The first gear of a servo's train sits on the motor's plain 1.0 mm shaft and must never slip on it. It drives a 39-tooth brass wheel at 4.33 to 1: module 0.3, 20 degree teeth, profile shift -0.45, cut 0.03 mm thin for backlash, on an axis 7.2 mm away.

From the motor's face, the wheel's teeth lie between 2.0 and 2.8 mm, and the wheel can float by up to 0.15 mm. The shaft ends at 3.1 mm. The motor's nose rises to 0.7 mm. A fixed hood, open toward the wheel, surrounds the space, 3.9 mm across, with its roof at 3.4 mm.

Stall torque is 4.2 mN m, and the speed reaches 15,500 rpm, in grease. Make it for 30,000 motors a year. Our finest hob is module 0.3.

A ratio of 4.33 to a 39-tooth wheel means 9 teeth. So few teeth would be badly undercut at 20 degrees, so the pinion has a profile shift of +0.45. That matches the wheel's -0.45 and keeps the 7.2 mm centres. The tips are trimmed slightly, to 3.54 mm across, which clears the hood.

The tooth force is only 4.2 / 1.35 = 3.1 N, so free-cutting brass is strong enough. The blank is turned from bar, reamed and hobbed.

The bore is 0.985 mm, a press of 0.015 mm on the shaft, with about 0.6 mm of brass left under the tooth roots. At 1.6 mm long the pinion is twice as wide as the wheel. Set flush with the shaft's end, it covers 1.5 to 3.1 mm, so the wheel stays fully in mesh as it floats. Small chamfers break the tips at both ends.

The part in CadQuery (millimetres):

```python
"""Motor pinion. z = 0 is the end that sits flush with the shaft's end, 3.1 from the motor's face; z runs toward the motor, so the bore's lead-in meets the shaft first."""

import math
import cadquery as cq


class Teeth:
    def __init__(self, module, count, angle, shift, trim=0, backlash=0):
        self.module, self.count, self.angle = module, count, angle
        self.shift, self.trim, self.backlash = shift, trim, backlash


MOTOR_TEETH = Teeth(0.3, 9, 20, 0.45, trim=0.05)


def tip_d(teeth):
    return teeth.module * (teeth.count + 2 + 2 * (teeth.shift - teeth.trim))


EDGE = 0.1  # chamfer on gear blanks
MOTOR_PINION_L, MOTOR_PINION_BORE = 1.6, 0.985


def tooth_outline(teeth):
    """The outline of an involute gear with a tooth on +x, its tips just outside the blank."""
    m, n, pressure = teeth.module, teeth.count, math.radians(teeth.angle)
    pitch_r = m * n / 2
    base_r, root_r, out_r = pitch_r * math.cos(pressure), pitch_r + m * (teeth.shift - 1.25), tip_d(teeth) / 2 + m / 40
    thickness = m * (math.pi / 2 + 2 * teeth.shift * math.tan(pressure)) - teeth.backlash

    def polar(r, angle):
        return r * math.cos(angle), r * math.sin(angle)

    def flank(r, side, middle):
        roll = math.acos(min(base_r / r, 1))
        half_tooth = thickness / (2 * pitch_r) + (math.tan(pressure) - pressure) - (math.tan(roll) - roll)
        return polar(r, middle + side * (math.pi / n - half_tooth))

    radii = [max(base_r, root_r) + (out_r - max(base_r, root_r)) * (k / 5) ** 1.5 for k in range(6)]
    outline = cq.Workplane("XY")
    for k in range(n):
        middle = (k + 0.5) * 2 * math.pi / n  # of the gap
        falling = [flank(r, -1, middle) for r in reversed(radii)]
        rising = [flank(r, 1, middle) for r in radii]
        outline = outline.moveTo(*falling[0]) if k == 0 else outline.lineTo(*falling[0])
        outline = outline.spline(falling[1:], includeCurrent=True)
        if root_r < base_r:
            outline = outline.lineTo(*flank(root_r, -1, middle))
        outline = outline.threePointArc(polar(root_r, middle), flank(root_r, 1, middle))
        if root_r < base_r:
            outline = outline.lineTo(*rising[0])
        outline = outline.spline(rising[1:], includeCurrent=True)
    return outline.close()


def rim_contour(teeth, width, z=0):
    tip_r = tip_d(teeth) / 2
    return [(tip_r - EDGE, z), (tip_r, z + EDGE), (tip_r, z + width - EDGE), (tip_r - EDGE, z + width)]


def bore_contour(d, z0, z1):
    """A bore from the top down, with a lead-in at the top."""
    return [(d / 2 + EDGE, z1), (d / 2, z1 - EDGE), (d / 2, z0)]


blank = (
    cq.Workplane("XZ")
    .polyline(rim_contour(MOTOR_TEETH, MOTOR_PINION_L) + bore_contour(MOTOR_PINION_BORE, 0, MOTOR_PINION_L))
    .close()
    .revolve(360, (0, 0, 0), (0, 1, 0))
)
gear = blank.intersect(tooth_outline(MOTOR_TEETH).extrude(MOTOR_PINION_L))

result = gear
```
